- Covers a service opening in a robot's back, and lets room air in to a filter.
- Datum: foot of the doorway on its centreline, at the outer face, with which the door is flush.
- The doorway is 216 mm wide and 450 mm high, in a wall 4.5 mm thick.
- Two 4 mm pins on one upright axis, 84 mm to the right and 9 mm inside, point at each other from blocks 447.6 mm apart.
- A magnetic catch of 12 N sits 91 mm to the left, 120 mm up; its strike plate goes on the door.
- A flush pull, 29 × 64 mm at its rim, is centred 70 mm to the left, 205 mm up.
- Air: 130 m³/h, entering between 250 and 425 mm up.
- Opened by hand, with no tools.
- 150 a year.

I fold the door from 1.5 mm aluminium sheet: 212 by 446 mm, with 2 mm of gap all round. The top and bottom edges turn in as lips 24 mm deep. They stiffen the sheet and carry the 4.3 mm pivot holes, so no separate hinge is needed. The free edge gets a 12 mm lip, which a hand meets first.

The pivot lies 22 mm in from the hinge edge, so that edge swings inward as the door opens. Its corner turns on a 23.8 mm radius and passes the doorway's edge with about 0.7 mm to spare.

Air enters through 28 slots of 76 by 6 mm, in two columns. Together they open 0.0126 m², so 130 m³/h passes at 2.9 m/s. The pull's opening is 0.2 mm larger than its rim all round. At the pull, the catch gives way at about 14 N. Slots, holes and outline are cut in one laser pass, and the edges are broken before powder coating.

The model, in build123d:

```python
"""Rear door, drawn where it sits in the robot: x points to the rear, y to the right and z up. The brief's datum lies at (281, 0, 625)."""

import math
from build123d import *

SKIN = 1.5  # aluminium cabinet panels
CABINET_X1 = 278
FACING_T = 3
DOOR_HALF, DOOR_Z0, DOOR_Z1, DOOR_GAP, DOOR_LIP = 108, 625, 1075, 2, 24
DOOR_PIVOT = (272, 84)
DOOR_GRIP = (-70, 830)
GRIP_SIZE = (25, 60, 22)
Y = Vector(0, 1, 0)
Z = Vector(0, 0, 1)
CUT = Mode.SUBTRACT
FAR = 1500


def rounded_path(points, radii, closed=False):
    """Lines and arcs through the points; each corner is rounded by its radius."""
    stops, edges = [], []
    for k, (p, r) in enumerate(zip(points, radii)):
        if not r or not closed and k in (0, len(points) - 1):
            stops.append((p, None, p))
            continue
        back, on = (points[k - 1] - p).normalized(), (points[(k + 1) % len(points)] - p).normalized()
        half = math.radians(back.get_angle(on)) / 2
        stops.append((p + back * (r / math.tan(half)), p + (back + on).normalized() * (r / math.sin(half) - r), p + on * (r / math.tan(half))))
    for k, (a, mid, b) in enumerate(stops):
        if mid is not None:
            edges.append(Edge.make_three_point_arc(a, mid, b))
        ahead = stops[(k + 1) % len(stops)][0]
        if (closed or k + 1 < len(stops)) and (ahead - b).length > 1e-6:
            edges.append(Edge.make_line(b, ahead))
    return edges


def trace(*corners, closed=False):
    """A flat wire through corners (x, y) or (x, y, radius)."""
    return Wire(rounded_path([Vector(*c[:2]) for c in corners], [c[2] if len(c) > 2 else 0 for c in corners], closed))


def outline(*corners):
    """A flat face with those corners."""
    face = Face(trace(*corners, closed=True))
    return face if face.normal_at().Z > 0 else -face


def strip(t, *corners):
    """Section of a bent sheet. The corners lie on one face, the metal is to their left; a third number is the inside radius, else t."""
    points = [Vector(*c[:2]) for c in corners]
    lefts = [Z.cross(b - a).normalized() for a, b in zip(points, points[1:])]
    near, far = [], []
    for k, (p, c) in enumerate(zip(points, corners)):
        a, b = lefts[max(k - 1, 0)], lefts[min(k, len(lefts) - 1)]
        q, r, turn = p + (a + b) * (t / (1 + a.dot(b))), c[2] if len(c) > 2 else t, a.cross(b).Z
        radii = (0, 0) if abs(turn) < 1e-9 else (r + t, r) if turn > 0 else (r, r + t)
        near.append((p.X, p.Y, radii[0]))
        far.append((q.X, q.Y, radii[1]))
    return outline(*near, *far[::-1])


def along_y(face, y0, y1, mode=Mode.ADD):
    """Extrudes a face drawn in (x, z)."""
    extrude(Plane.XZ.offset(-y0) * face, amount=y1 - y0, dir=Y, mode=mode)


def along_z(face, z0, z1, mode=Mode.ADD, draft=0):
    """Extrudes a face drawn in (x, y)."""
    extrude(Plane.XY.offset(z0) * face, amount=z1 - z0, dir=Z, taper=draft, mode=mode)


def rods(points, d, way, length, mode=Mode.ADD):
    """Cylinders that start at the points."""
    add([Solid.make_cylinder(d / 2, length, Plane(p, z_dir=way)) for p in points], mode=mode)


def holes(points, d, way, depth):
    rods(points, d, way, depth, CUT)


DOOR_FACE = CABINET_X1 + FACING_T
DOOR_LOW, DOOR_HIGH, DOOR_EDGE = DOOR_Z0 + DOOR_GAP, DOOR_Z1 - DOOR_GAP, DOOR_HALF - DOOR_GAP

with BuildPart() as door:
    along_y(strip(SKIN, (DOOR_FACE - DOOR_LIP, DOOR_LOW), (DOOR_FACE, DOOR_LOW), (DOOR_FACE, DOOR_HIGH), (DOOR_FACE - DOOR_LIP, DOOR_HIGH)), 5 - DOOR_EDGE, DOOR_EDGE)
    along_z(strip(SKIN, (DOOR_FACE - 12, -DOOR_EDGE), (DOOR_FACE, -DOOR_EDGE), (DOOR_FACE, 6 - DOOR_EDGE)), DOOR_LOW + 6, DOOR_HIGH - 6)
    holes([(*DOOR_PIVOT, DOOR_LOW)], 4.3, Z, FAR)
    with BuildSketch(Plane.YZ.offset(DOOR_FACE)):  # air intake, and the opening for the pull
        with Locations((0, 962)), GridLocations(88, 12, 2, 14):
            SlotOverall(76, 6)
        with Locations(DOOR_GRIP):
            RectangleRounded(GRIP_SIZE[0] + 4.4, GRIP_SIZE[1] + 4.4, 8.2)
    extrude(amount=-SKIN, mode=CUT)

result = door.part
```
